Six supports carry the electronics tray of an outdoor patrol robot, one on each upright steel channel of its frame (58.5 mm wide inside, wall 2.5 mm); we need 300 a year. Measured inward from the channel's inner wall, the tray's edge lies at 29.6 mm and, at four of the six, an M5 screw at 39.6 mm, and a plastic splash wall stands from 22.9 to 24.4 mm, with an opening 30 mm wide that runs from 1.5 mm above the tray's underside to 6.5 mm below it. Tray and contents weigh about 10 kg, see shocks of 3 g and may rest on only three supports, and the tray is slid in from the robot's rear across all of them.

Of three supports, two stand on one side of the tray and one on the other. That one takes half of 10 kg at 3 g, about 150 N, at a lever of 39.6 mm. A flat tongue of S235, 24 mm wide and 3.04 mm thick, then sees 5,940 / 37 = 161 MPa at its root, about two thirds of the yield stress of 235 MPa, so it holds. Steel also lets it be welded to the channel and coated with the frame.

The width leaves 3 mm each side in the splash wall's opening, and the thickness leaves room above and below. The tongue is 49.6 mm long, so the tray's edge overlaps it by 20 mm. Its top is flat and its two free corners are rounded to 6 mm, so the sliding tray meets no sharp corner. A 6.4 mm hole takes an M5 clinch nut from below where the tray has a screw, which leaves the top clear. It is laser-cut, with the nut's hole drilled to size.

The model, in OpenSCAD:

```openscad
// Tray lug. It stands inward from a post, the frame's upright channel; the tray slides on it.
//
// The origin is on the floor under the robot's wheel, and inward is -x: the channel's inner wall is x = -162.44, and the tray's underside z = 470.

$fn = 96;

GA11 = 3.04;
PLATE_8 = 7.94;
CLINCH_HOLE_5 = 6.4;
TRACK = 680;
BRACKET_X = -152;
BRACKET_BACK = BRACKET_X - PLATE_8;
POST_WALL = 2.5;
TRAY_Z = 470;
TRAY_SCREW_X = 138;
LUG_W = 24;
LUG_R = 6;

LUG_SCREW = [TRAY_SCREW_X - TRACK / 2, 0];

root = BRACKET_BACK - POST_WALL;
tip = LUG_SCREW[0] - 10;
eps = 1;

module outline() {
    hull() {
        translate([root - 1, -LUG_W / 2])
            square([1, LUG_W]);
        for (side = [-1, 1])
            translate([tip + LUG_R, side * (LUG_W / 2 - LUG_R)])
                circle(r = LUG_R);
    }
}

module lug() {
    translate([0, 0, TRAY_Z - GA11])
        difference() {
            linear_extrude(height = GA11)
                outline();
            translate([LUG_SCREW[0], LUG_SCREW[1], -eps])
                cylinder(d = CLINCH_HOLE_5, h = GA11 + 2 * eps);
        }
}

lug();
```
